- Keeps rain and spray out round a screwed service hatch in a drone's plastic body.
- Opening in the body: 410 × 230 mm, corner radius 10.
- Flat hatch plate: 450 × 270 mm, corner radius 10.
- Twelve round metal posts, 7.85 mm across, come up through the seal on a 430 × 250 mm rectangle: five along each long side, three along each short side, evenly spaced.
- The hatch is screwed down on the posts, which hold it 2 mm off the body.
- The hatch comes off for service and goes back on the same seal.
- Sun, soot and water.
- Two per aircraft, 120 a year.

The posts set the gap at 2 mm, whatever the screw torque. So the seal only has to be thicker than that and spring back. Closed-cell EPDM foam, 3 mm thick, is squeezed by a third. That closes it against water without bowing the hatch between screws, and it withstands sun and repeated opening.

The frame fills the whole 20 mm lap between the opening and the hatch's edge. The posts run down its middle through 8 mm holes, which leaves 6 mm of foam on each side. Water therefore meets a closed band outside every screw, and another inside it.

I cut it as one ring, since joints at the corners are where such seals leak. A laser cuts foam without a die, which would not pay at 120 a year.

The model, in CadQuery:

```python
"""Hatch seal."""

import cadquery as cq

SERVICE_DOOR = (410, 230)
SERVICE_LAP = 20
SERVICE_CORNER = 10
SERVICE_SCREW_ROWS = (5, 3)
SEAL_T = 3
HATCH_BOSS_HOLE = 8
SERVICE_HOLES = [tuple((side + SERVICE_LAP) * (k / (count - 1) - 0.5) for side, count, k in zip(SERVICE_DOOR, SERVICE_SCREW_ROWS, (i, j)))
                 for i in range(SERVICE_SCREW_ROWS[0]) for j in range(SERVICE_SCREW_ROWS[1]) if i in (0, SERVICE_SCREW_ROWS[0] - 1) or j in (0, SERVICE_SCREW_ROWS[1] - 1)]
thickness = SEAL_T
hole = HATCH_BOSS_HOLE
open_middle = True

sheet = (
    cq.Workplane("XY")
    .rect(*(side + 2 * SERVICE_LAP for side in SERVICE_DOOR))
    .extrude(thickness)
    .edges("|Z")
    .fillet(SERVICE_CORNER)
)
if open_middle:
    opening = (
        cq.Workplane("XY")
        .rect(*SERVICE_DOOR)
        .extrude(thickness)
        .edges("|Z")
        .fillet(SERVICE_CORNER)
    )
    sheet = sheet.cut(opening)

screw_holes = cq.Workplane("XY").pushPoints(SERVICE_HOLES).circle(hole / 2).extrude(thickness)

result = sheet.cut(screw_holes)
```
